A mower's cutting motor hangs in a glass-filled nylon cup that slides up and down by 35 mm, and this part guides it so that the disc below tips by less than half a degree. The cup is a tube of 34 to 35 mm radius with upright keys out to 37.6 mm: 4 mm wide at 90° and 270°, 16 mm wide at 180°. Measured from the chassis seat, the keys end 55 mm up at the lowest setting; a 9 mm cable gap is needed at 0°. The seat has four screw holes on a 106 mm circle at 45° and a bellows flange 1.5 mm thick, out to 49 mm radius, to be clamped; 84 mm of height and 62 mm of radius are free. Grass dust stays outside, and 30,000 are needed a year.

Acetal slides on nylon without grease and hardly swells, so the play has to allow only for the nylon's swelling.

The keys do the guiding, not the round bore, which keeps its moulding draft and a few tenths of air. Their slots have 0.25 mm of play in width and run up from 6.2 mm above the seat. At the lowest setting 49 mm of key is engaged, so the cup tips by 0.25 / 49, or 0.3°. Blades from the side of the mould form the slots. The draft then runs along the radius, and the flanks stay parallel over the whole height.

Three slots and the cable gap divide the tube into four staves, 4 mm thick at the foot and 2.6 mm at the top, where the draft has thinned them. Eight gussets tie them to the flange, since a split tube would otherwise spread.

The flange is 4.2 mm thick and takes the four screws. A recess 1.2 mm deep under it presses the bellows' flange by 0.3 mm and makes the seal.

The model, in build123d:

```python
"""Cup guide. A tube in four staves. The cup's three keys run in the slots between them; the motor's lead leaves by the fourth. The chassis seat lies at z = 104."""

import math
from build123d import *

DRAFT = 1.5
PIN_DRAFT = 0.5
SHUT_DRAFT = 3.5                # where the two halves of a mould shut on each other
CORNER_R, ROOT_R = 1.5, 0.8     # inside corners between walls, and at the roots of ribs and bosses
FAR = 400                       # a cut that runs right through
BIG_CLEAR = 4.3
CASE_WALL = 3
CUP_KEYS = [(90, 4), (180, 16), (270, 4)]
CUP_KEY_R = 37.6
CUP_KEY_PLAY = 0.25
LEAD_SLOT_W = 9
WELL_TOP_Z = 104
WELL_HOLE_R = 46
GUIDE_PCD = 106
GUIDE_R, GUIDE_WALL, GUIDE_FLANGE_R, GUIDE_TOP_Z, GUIDE_GUSSETS = 34.9, 4, 58.5, 184, 8
BELLOWS_ROOM = 1.2
CAM_R = 25


def slope(degrees):
    return math.tan(math.radians(degrees))


def both(half):
    """A whole plan from its corners on the +y side, front to rear."""
    return [*half, *((x, -y, *r) for x, y, *r in reversed(half) if y)]


def polar(r, degrees, centre=(0, 0)):
    return centre[0] + r * math.cos(math.radians(degrees)), centre[1] + r * math.sin(math.radians(degrees))


def spaced(count, start=0):
    return [start + 360 * k / count for k in range(count)]


def oblong(x0, x1, y0, y1, r=0):
    return [(x0, y0, r), (x1, y0, r), (x1, y1, r), (x0, y1, r)]


def outline(corners, inset=0.0, z=0.0):
    """A closed line through corners (x, y, radius), moved inward by inset."""
    points = [Vector(c[0], c[1], z) for c in corners]
    sense = math.copysign(1, sum(a.cross(b).Z for a, b in zip(points, points[1:] + points[:1])))
    edges, ends = [], []
    for k, p in enumerate(points):
        before, after = (p - points[k - 1]).normalized(), (points[(k + 1) % len(points)] - p).normalized()
        n0, n1 = (Vector(-d.Y, d.X) * sense for d in (before, after))
        p, turn = p + (n0 + n1) * (inset / (1 + n0.dot(n1))), math.atan2(before.cross(after).Z, before.dot(after))
        r = max(corners[k][2] - inset * math.copysign(1, turn * sense), 0.3) if len(corners[k]) > 2 and corners[k][2] else 0
        reach = r * math.tan(abs(turn) / 2)
        ends.append((p - before * reach, before, p + after * reach))
    for k, (start, way, end) in enumerate(ends):
        edges.append(Edge.make_line(ends[k - 1][2], start))
        if (end - start).length:
            edges.append(Edge.make_tangent_arc(start, way, end))
    return Wire(edges)


def prism(corners, z0, z1, inset=0.0, draft=DRAFT, at=Plane.XY):
    """The outline at z0, drawn to z1 and narrowing on the way by the draft."""
    if not draft:
        return at * Solid.extrude(Face(outline(corners, inset, z0)), (0, 0, z1 - z0))
    return at * Solid.make_loft([outline(corners, inset, z0), outline(corners, inset + abs(z1 - z0) * slope(draft), z1)], True)


def turned(profile, centre=(0, 0), at=Plane.XY):
    """A round body from its half section (r, z, radius)."""
    section = Face(outline(profile)).rotate(Axis.X, 90)
    return at * (Pos(*centre) * Solid.revolve(section, 360, Axis.Z))


def peg(d, z0, z1, centre=(0, 0), draft=PIN_DRAFT, at=Plane.XY):
    """A boss or a core pin, d across at z0 and narrowing toward z1."""
    return turned([(0, z0), (d / 2, z0), (d / 2 - abs(z1 - z0) * slope(draft), z1), (0, z1)], centre, at)


def rod(d, z0, z1, centre=(0, 0), at=Plane.XY):
    return peg(d, z0, z1, centre, 0, at)


def rib(a, b, z0, z1, thick, draft=PIN_DRAFT):
    """A rib from a to b in plan, thick at its root z0."""
    side = Vector(a[1] - b[1], b[0] - a[0]).normalized() * (thick / 2)
    return prism([tuple(Vector(p) + side * s)[:2] for p, s in ((a, 1), (a, -1), (b, -1), (b, 1))], z0, z1, draft=draft)


def creases(body, z0=-FAR, z1=FAR, hollow=True):
    """The sharp inside corners that lie between two heights, or the sharp outside edges."""
    normals, found = {}, ShapeList()
    for face in body.faces():
        for edge in face.edges().filter_by_position(Axis.Z, z0 - 0.01, z1 + 0.01):
            normal = face.normal_at(edge @ 0.5)
            if edge in normals and normals[edge].cross(normal).dot(edge % 0.5) * (1 if hollow else -1) > 0.4:
                found.append(edge)
            normals[edge] = normal
    return found


def around(shape, angles):
    return [shape.rotate(Axis.Z, a) for a in angles]


def across(profile, y0=-FAR, y1=FAR, inset=0.0):
    """A side view (x, z, radius) drawn across from y0 to y1."""
    return prism(profile, -y0, -y1, inset, 0, Plane.XZ)


def fin(profile, z0, z1, thick, y=0, draft=PIN_DRAFT):
    """A lengthwise rib with a side view (x, z), thick at its root z0."""
    ends = [corner[0] for corner in profile]
    return across(profile).intersect(rib((min(ends) - 3, y), (max(ends) + 3, y), z0, z1, thick, draft)).solids()[0]


GUIDE_SCREWS = [polar(GUIDE_PCD / 2, a) for a in spaced(4, 45)]


def lead_slot(z0, z1, draft=1):
    return prism(oblong(CAM_R, CUP_KEY_R + 4, -LEAD_SLOT_W / 2, LEAD_SLOT_W / 2), z0, z1, 0, -draft)


GUIDE_FLANGE_Z = WELL_TOP_Z + CASE_WALL + BELLOWS_ROOM
GUIDE_SLOT_Z = GUIDE_FLANGE_Z + 2


def guide_slots(z0, z1, reach):
    """Each widens outward by its draft, and runs parallel from z0 to z1."""
    half = lambda width, r: (r, (width + CUP_KEY_PLAY) / 2 + (r - CUP_KEY_R) * slope(PIN_DRAFT))
    return [prism(both([half(width, GUIDE_R - 2), half(width, reach)]), z0, z1, 0, 0).rotate(Axis.Z, angle) for angle, width in CUP_KEYS]


def guide_reliefs():
    """The keys pass freely through the flange, and bear above it."""
    return [prism(oblong(GUIDE_R - 2, GUIDE_R + GUIDE_WALL + CORNER_R + 0.5, -width / 2 - 1.2, width / 2 + 1.2), WELL_TOP_Z, GUIDE_SLOT_Z, 0, SHUT_DRAFT).rotate(Axis.Z, angle) for angle, width in CUP_KEYS]


foot, top, outside = WELL_TOP_Z + BELLOWS_ROOM, GUIDE_FLANGE_Z, GUIDE_R + GUIDE_WALL
lean = (GUIDE_TOP_Z - foot) * slope(PIN_DRAFT)
gusset = fin([(outside - 2, top - 1), (GUIDE_PCD / 2, top - 1), (outside + 1.5, GUIDE_TOP_Z - 2), (outside - 2, GUIDE_TOP_Z - 2)], top - 1, GUIDE_TOP_Z, 3)
with BuildPart() as guide:
    with BuildSketch(Plane.XZ):
        Polygon((GUIDE_R, foot), (WELL_HOLE_R + 3.6, foot), (WELL_HOLE_R + 3.6, WELL_TOP_Z), (GUIDE_FLANGE_R, WELL_TOP_Z), (GUIDE_FLANGE_R - 0.2, top), (outside, top),
                (outside - lean, GUIDE_TOP_Z), (GUIDE_R + lean + 0.6, GUIDE_TOP_Z), (GUIDE_R + lean, GUIDE_TOP_Z - 1), align=None)
    revolve(axis=Axis.Z)
    fillet(creases(guide.part, top, top), CORNER_R)
    add(around(gusset, spaced(GUIDE_GUSSETS, 180 / GUIDE_GUSSETS)))
    fillet(creases(guide.part, top), ROOT_R)
    add(guide_reliefs(), mode=Mode.SUBTRACT)
    add([*guide_slots(GUIDE_SLOT_Z, GUIDE_TOP_Z + 1, outside + 2), lead_slot(GUIDE_SLOT_Z, GUIDE_TOP_Z), *(rod(BIG_CLEAR, WELL_TOP_Z, top, at) for at in GUIDE_SCREWS)], mode=Mode.SUBTRACT)

result = guide.part
```
